This contact takes current from the plus pole of the last AA cell in a toy's battery box to its circuit board. We need 100,000 a year.

- It sits on a plastic wall 1.5 mm thick. The cell's axis is square to the wall, 5.0 mm in from its free edge; a notch there is 6.2 mm wide.
- Measured from the wall's cell side, the plus nub (5.1 mm across) comes to about 1.05 mm. A reversed cell is stopped at 2.25 mm and must not be touched.
- Behind the wall there is a gap of 1.15 mm to a second wall. Outside the free edge there is 0.95 mm of room.
- The board is 1 mm thick, its near face 10.1 mm from the cell's axis along the wall. It has a 1.6 mm solder hole just behind the wall, 2.8 mm from the cell's axis toward the free edge. A plastic deck 1.2 mm thick lies 1.4 mm short of the board; its slot for the contact starts 1.9 mm from the cell's axis and is open toward the free edge.
- Press the cell with at least 0.5 N and at most 6 N.
- Current: 0.31 A working, 0.75 A for long periods. Dry indoor use.

The contact must spring within about 2 mm in front of the wall and 1.15 mm behind it. A hairpin folded over the free edge uses both gaps: its finger presses the cell, and a bent heel braces against the second wall, so it needs no fastener.

It is stamped from 0.2 mm stainless 301 spring strip and nickel-plated for contact and solder. The inner bend radius is 0.8 mm, four times the thickness, so that hard strip doesn't crack. The fold's 1.6 mm inner width just passes the 1.5 mm wall.

The finger is 6 mm wide and leans out 14° over 6.8 mm. Its crest stands about 1.95 mm off the wall, 0.3 mm short of a reversed cell, and the nub pushes it back 0.9 mm. The estimated force is 0.8 to 5 N over the range of cell lengths, to be tested.

A tag 1.4 mm wide runs 12.1 mm from the finger's middle. It ends 1 mm past the board, and its length keeps soldering heat away from the spring. The deck's plastic is only 1.4 mm from the board, so the joint must be made quickly, and the first ones checked for softened plastic.

The part in FreeCAD (millimetres):

```python
"""Plus clip. Its tag is soldered in the board, far from the finger.

The back's outer face lies on z = 0, and the wall's cell side on z = 1.7. The wall's free edge is at x = 3.9,
the cell's axis at x = -1.1 and y = 0, and the board lies toward -y.
"""

import FreeCAD as App
import Part
from FreeCAD import Vector

CLIP_T = 0.2
BEND_RATIO = 4
CLIP_W, CLIP_BACK, FINGER = 6, 3.8, [(166, 6.8), (25, 0.4)]
CLIP_FORM = (CLIP_T, CLIP_BACK, FINGER, [(-25, 2.1), (50, 0.3)])
TAG_X, TAG_W, TAG_L = 1.7, 1.4, 12.1  # from the finger's middle; the tag's x is along the back


def formed(form, width):
    """A bent strip: the flat that stays runs along +x with its underside on z = 0, and a positive angle folds up."""
    thick, base, *chains = form
    lines = [Part.LineSegment(Vector(0, 0, z), Vector(base, 0, z)) for z in (0, thick)]
    for x, way, chain in zip((base, 0), (1, -1), chains):
        end, ahead, normal = Vector(x, 0, thick / 2), Vector(way, 0, 0), Vector(0, 0, 1)
        for angle, flat in chain:
            up = 1 if angle > 0 else -1
            fold = end + normal * (up * (BEND_RATIO + 0.5) * thick)
            half = App.Rotation(Vector(0, 1, 0), -way * angle / 2)
            full = App.Rotation(Vector(0, 1, 0), -way * angle)
            ahead = full.multVec(ahead)
            for side in (-thick / 2, thick / 2):
                start = end + normal * side
                arm = start - fold
                bent = fold + full.multVec(arm)
                lines.append(Part.Arc(start, fold + half.multVec(arm), bent))
                lines.append(Part.LineSegment(bent, bent + ahead * flat))
            end = fold + full.multVec(end - fold) + ahead * flat
            normal = full.multVec(normal)
        lines.append(Part.LineSegment(end - normal * (thick / 2), end + normal * (thick / 2)))
    outline = Part.Wire(Part.sortEdges([line.toShape() for line in lines])[0])
    outline.translate(Vector(0, -width / 2, 0))
    return Part.Face(outline).extrude(Vector(0, width, 0))


def clip(form, width, tag):
    """A back with a heel, folded over the edge of a contact wall, and a finger for each cell."""
    strip = formed(form, width)
    tail = Part.makeBox(TAG_W, tag, CLIP_T, Vector(TAG_X - TAG_W / 2, -tag, 0))
    return strip.fuse(tail).removeSplitter()


result = clip(CLIP_FORM, CLIP_W, TAG_L)
Part.show(result)
```
